A kettle's handle turns on two of these, so 4,000 a year. Datum is the inner face of the fixed copper bracket.

The bracket is 2 mm thick with a 3.1 mm hole, and its outside is open. On the inner side come a curved spring washer, which must be held at 0.6 mm to press with 24 N, and then the handle's eye, 4 mm thick with a 4.2 mm hole. The eye has to turn; the pivot itself should stay put in the bracket. A lid passes 13 mm inside the datum, so keep the inner end within 10 mm.

Lifting loads the middle of the eye with 50 N across the pivot. The joint is closed once, after the kettle is coloured, and setting it must not squeeze the spring or bend the soft bracket. It lives in steam and must not rust.

The spring's gap must not depend on how hard someone sets the joint, so a shoulder fixes it. The shank is 4 mm thick and 4.6 mm long: 4 for the eye, 0.6 for the washer. It stops on the bracket, and a 3 mm tail goes through.

The tail has a 2 mm bore, so only a thin ring is rolled over, to 4.8 mm across and 0.6 mm high. That takes little force and spares the bracket. The 7 mm head is 2 mm high and ends 6.6 mm from the datum, clear of the lid.

The weakest loaded section is the tail at the shoulder, where it is still solid. There 50 N × 2.6 mm = 130 N mm over 2.65 mm³ gives 49 MPa, modest for drawn brass.

I turn it from C260 brass bar, which does not rust and is ductile enough to roll cold, and brown it to match the copper.

The model, in CadQuery:

```python
"""Pivot rivet."""

import math

import cadquery as cq

SHANK_D, TAIL_D, TAIL_BORE, BORE_DEPTH, ROLL_D, ROLL_H = 4, 3, 2, 2.4, 4.8, 0.6
PIVOT_HEAD = (7, 2)
LUG_T = 2
EYE_T = 4
SPRING_H = 0.6
PIVOT_RIVET = (*PIVOT_HEAD, EYE_T + SPRING_H, LUG_T)


def tail_length(grip):
    """The tail of a shoulder rivet as turned: what stands out has the volume of the roll."""
    return grip + round(0.95 * ROLL_H * (ROLL_D**2 - TAIL_BORE**2) / (TAIL_D**2 - TAIL_BORE**2), 1)


def make_shoulder_rivet(head_d, head_h, shank, grip, rolled=True):
    """The shoulder is at z = 0, the head above it and the tail below."""
    tip, rim, top = -tail_length(grip), shank + head_h / 3, shank + head_h
    floor, end = tip + BORE_DEPTH, -grip - ROLL_H if rolled else tip

    # The dome is level at the axis
    dome_r = ((head_d / 2) ** 2 + (top - rim) ** 2) / (2 * (top - rim))
    half = math.atan2(top - rim, head_d / 2)
    dome_mid = (dome_r * math.sin(half), top - dome_r * (1 - math.cos(half)))

    section = (
        cq.Workplane("XZ")
        .moveTo(0, top)
        .threePointArc(dome_mid, (head_d / 2, rim))
        .lineTo(head_d / 2, shank)
        .lineTo(SHANK_D / 2, shank)
        .lineTo(SHANK_D / 2, 0)
        .lineTo(TAIL_D / 2, 0)
    )
    if rolled:
        r = 0.7 * ROLL_H
        section = (
            section.lineTo(TAIL_D / 2, -grip)
            .lineTo(ROLL_D / 2, -grip)
            .lineTo(ROLL_D / 2, end + r)
            .tangentArcPoint((ROLL_D / 2 - r, end), relative=False)
            .lineTo(TAIL_BORE / 2 + r, end)
            .tangentArcPoint((TAIL_BORE / 2, end + r), relative=False)
        )
    else:
        section = section.lineTo(TAIL_D / 2, end).lineTo(TAIL_BORE / 2, end)
    return (
        section.lineTo(TAIL_BORE / 2, floor)
        .lineTo(0, floor + 0.3 * TAIL_BORE)
        .close()
        .revolve(360, (0, 0, 0), (0, 1, 0))
    )


rolled = True

result = make_shoulder_rivet(*PIVOT_RIVET, rolled)
```
